A 2 kg scan head hangs from a turning pin at the tip of a robot arm. We need a distance piece on that pin, so that the head swings clear of the tracking markers beside it.

Measure forward from the front face of the pin's ball bearing. The inner ring is 8 mm in the bore and 12.5 mm outside; nothing may touch the outer ring. The markers reach to 23 mm, and the head should clear them by at least 3 mm.

The pin is 7.99 mm in diameter. It has an M8 thread from 24 mm and ends at 47 mm. In front of the distance piece come the head's lug, 6 mm thick with an 8.4 mm bore, a 1.6 mm washer and a lock nut 9.2 mm high. The nut clamps the stack against the inner ring with 3 kN. One piece, for indoor use.

The length has a narrow window. Markers plus clearance need at least 23 + 3 = 26 mm. Lug, washer and nut take 16.8 mm of a pin that ends at 47 mm, so more than 30 mm would leave the nut short of thread. I choose 27 mm, which clears the markers by 4 mm.

The outside is 12 mm, just under the inner ring's 12.5 mm, so the sleeve presses on that ring alone and turns with it. The 8.1 mm bore slides over the pin and its thread.

Each end has a 0.5 mm outer chamfer, which leaves a face 11 mm across. The lug's 8.4 mm bore cuts its contact to π/4 × (11² − 8.4²) = 39.6 mm², and the inner ring's bore edge, rounded by about 0.3 mm, cuts the other to π/4 × (11² − 8.6²) = 36.9 mm². At 3 kN the smaller one bears 81 MPa, low for 6061-T6, so steel isn't needed at the end of the arm. It is turned from bar and left bare.

The part in CadQuery (millimetres):

```python
"""Tool sleeve."""

import cadquery as cq

LEAD_IN = 0.5
TOOL_PIN_D = 12
TOOL_SLEEVE_BORE = 8.1
TOOL_SLEEVE_LENGTH = 27  # sets the tool out past the markers

result = (
    cq.Workplane("XY")
    .circle(TOOL_PIN_D / 2)
    .extrude(TOOL_SLEEVE_LENGTH)
    .faces("<Z or >Z")
    .edges()
    .chamfer(LEAD_IN)
    .faces(">Z")
    .workplane()
    .hole(TOOL_SLEEVE_BORE)
)
```
